- Carries one filled tube in a swinging centrifuge rotor at 24,000 rpm, and holds the liquid if the tube leaks.
- Datum: height of the pin from which it hangs, on its own axis. At speed the pin is 52.8 mm from the rotor's axis.
- Tube: 25.4 × 88.9 mm, round bottom, lowest point 108.2 mm below the datum.
- Cap: 35 mm disc landing 24 mm below the datum; O-ring 1.6 mm on a 28.6 mm neck, 2 mm high; then M30 × 1 for 4.5 mm.
- Rotor seat: sphere of radius 36.3 mm, centred 8.7 mm below the datum, round an arch 32.8 mm wide. It takes the whole load.
- Neighbouring buckets hang 50.2 mm away, centre to centre.
- Loads: 34 kN of liquid at 1.2 g/mL, its surface 75 mm from the rotor's axis; 9 kN from the cap; its own weight.
- Autoclaved at 121 °C.
- 900 a year, used in matched sets of six.

Liquid pressure settles the metal. Where the floor begins, 148 mm out, it is 62 MPa, and on a 12.8 mm bore radius with a 1.6 mm wall the hoop stress is 62 × 12.8 / 1.6 = 496 MPa. Aluminium would be at yield; titanium grade 5 has 880 MPa.

The bucket is turned and bored from bar, and a ball mill rounds the floor to fit the tube. The floor is 3.8 mm thick in the middle.

The flange is 49.4 mm across, which leaves 0.8 mm to the next bucket. Its underside is the seat's sphere, with a 4.5 mm fillet at the root. Where the fillet ends the barrel is 31 mm thick, and it tapers to 28.8 mm, so it passes the arch.

The thread ends above the flange, so no thread root carries the barrel's pull. The seal bore is 31 mm, with a lead-in. A small flat at the tip is trimmed to match weights. The neck is near yield at top speed and needs a proof spin.

CAD program (FreeCAD, mm):

```python
"""Bucket."""

import math
import FreeCAD as App
import Part
from FreeCAD import Vector

PIVOT_R = 51
R_MAX = 161
STROKE = 1.8  # how far the pin moves outward before the flange is on its seat
TUBE_Z = PIVOT_R + STROKE - R_MAX
MOUTH_Z, NECK_R, NECK_Z, NECK_FILLET = -24, 17.5, -30.3, 6
FLANGE_R, FLANGE_TOP, FLANGE_ROUND, FLANGE_EASE = 24.7, -32.7, 0.8, 3
BALL_R, BALL_DROP = 36.3, 8.7  # the flange's underside is a sphere, centred so far below the pin
ROOT_R, ROOT_FILLET, TAPER_Z = 15.7, 4.5, -54
BARREL_TOP_R, BARREL_R, WAIST_Z, BUCKET_Z, TIP_FLAT_R = 14.7, 14.4, -95.5, -112, 4
BORE_R, BORE_LEAD = 12.8, 0.5  # for the 25 x 89 tube
CAP_THREAD = 30
THREAD_DEPTH = 7.5
GLAND_R, GLAND_DEPTH, GLAND_LEAD = 15.5, 2, 0.5  # squeezes the O-ring 24%, so that it still seals when the mouth goes oval at speed
GLAND_Z, STEP_Z = MOUTH_Z - GLAND_DEPTH, MOUTH_Z - THREAD_DEPTH


def on_flange(r):
    """How far below the pin the flange's underside lies, at r from the bucket's axis."""
    return BALL_DROP + math.sqrt(BALL_R**2 - r**2)


def polyline(*points):
    """Straight edges through points given as (r, z)."""
    return Part.makePolygon([Vector(r, 0, z) for r, z in points]).Edges


def arc(start, centre, end):
    """The shorter arc from start to end about centre."""
    middle = (start - centre) + (end - centre)
    middle.normalize()
    return Part.Arc(start, centre + middle * (start - centre).Length, end).toShape()


def corner_fillet(before, corner, after, radius):
    """Start, centre and end of the fillet between two straight lines."""
    u, w = before - corner, after - corner
    half = u.getAngle(w) / 2
    u.normalize()
    w.normalize()
    middle = u + w
    middle.normalize()
    setback = radius / math.tan(half)
    return corner + u * setback, corner + middle * (radius / math.sin(half)), corner + w * setback


def bucket_section():
    ball = Vector(0, 0, -BALL_DROP)
    root = Vector(ROOT_R, 0, -on_flange(ROOT_R))
    taper, waist = Vector(BARREL_TOP_R, 0, TAPER_Z), Vector(BARREL_R, 0, WAIST_Z)
    tip = Vector(TIP_FLAT_R, 0, BUCKET_Z)
    mouth, neck = Vector(NECK_R, 0, MOUTH_Z), Vector(NECK_R, 0, NECK_Z)
    flange = Vector(FLANGE_R, 0, FLANGE_TOP)

    # root fillet, outside the ball and the tapered line
    along = taper - root
    along.normalize()
    outward = Vector(-along.z, 0, along.x)
    offset = root + outward * ROOT_FILLET - ball
    reach = offset.dot(along)
    travel = -reach + math.sqrt(reach**2 - offset.dot(offset) + (BALL_R + ROOT_FILLET)**2)
    root_centre = ball + offset + along * travel
    root_low = root_centre - outward * ROOT_FILLET
    root_high = ball + (root_centre - ball) * (BALL_R / (BALL_R + ROOT_FILLET))

    # rim fillet, inside the ball and the flange's edge
    ease_r = FLANGE_R - FLANGE_EASE
    rim_centre = Vector(ease_r, 0, -BALL_DROP - math.sqrt((BALL_R - FLANGE_EASE)**2 - ease_r**2))
    rim_high = rim_centre + Vector(FLANGE_EASE, 0, 0)
    rim_low = ball + (rim_centre - ball) * (BALL_R / (BALL_R - FLANGE_EASE))

    flange_in, flange_centre, flange_out = corner_fillet(neck, flange, rim_high, FLANGE_ROUND)
    neck_in, neck_centre, neck_out = corner_fillet(mouth, neck, flange, NECK_FILLET)

    # the tip's arc leaves the barrel tangentially
    barrel = waist - taper
    barrel.normalize()
    inward = Vector(barrel.z, 0, -barrel.x)
    chord = tip - waist
    tip_centre = waist + inward * (chord.dot(chord) / (2 * chord.dot(inward)))

    edges = [
        Part.makeLine(root_low, taper),
        Part.makeLine(taper, waist),
        arc(waist, tip_centre, tip),
        *polyline((TIP_FLAT_R, BUCKET_Z), (0, BUCKET_Z), (0, TUBE_Z)),
        arc(Vector(0, 0, TUBE_Z), Vector(0, 0, TUBE_Z + BORE_R), Vector(BORE_R, 0, TUBE_Z + BORE_R)),
        *polyline((BORE_R, TUBE_Z + BORE_R), (BORE_R, STEP_Z - BORE_LEAD), (BORE_R + BORE_LEAD, STEP_Z), (CAP_THREAD / 2, STEP_Z), (CAP_THREAD / 2, GLAND_Z),
                  (GLAND_R, GLAND_Z), (GLAND_R, MOUTH_Z - GLAND_LEAD), (GLAND_R + GLAND_LEAD, MOUTH_Z),
                  (NECK_R, MOUTH_Z)),
        Part.makeLine(mouth, neck_in),
        arc(neck_in, neck_centre, neck_out),
        Part.makeLine(neck_out, flange_in),
        arc(flange_in, flange_centre, flange_out),
        Part.makeLine(flange_out, rim_high),
        arc(rim_high, rim_centre, rim_low),
        arc(rim_low, ball, root_high),
        arc(root_high, root_centre, root_low),
    ]
    return Part.Face(Part.Wire(edges))


bucket = bucket_section().revolve(Vector(0, 0, 0), Vector(0, 0, 1), 360)

result = bucket
Part.show(result)
```
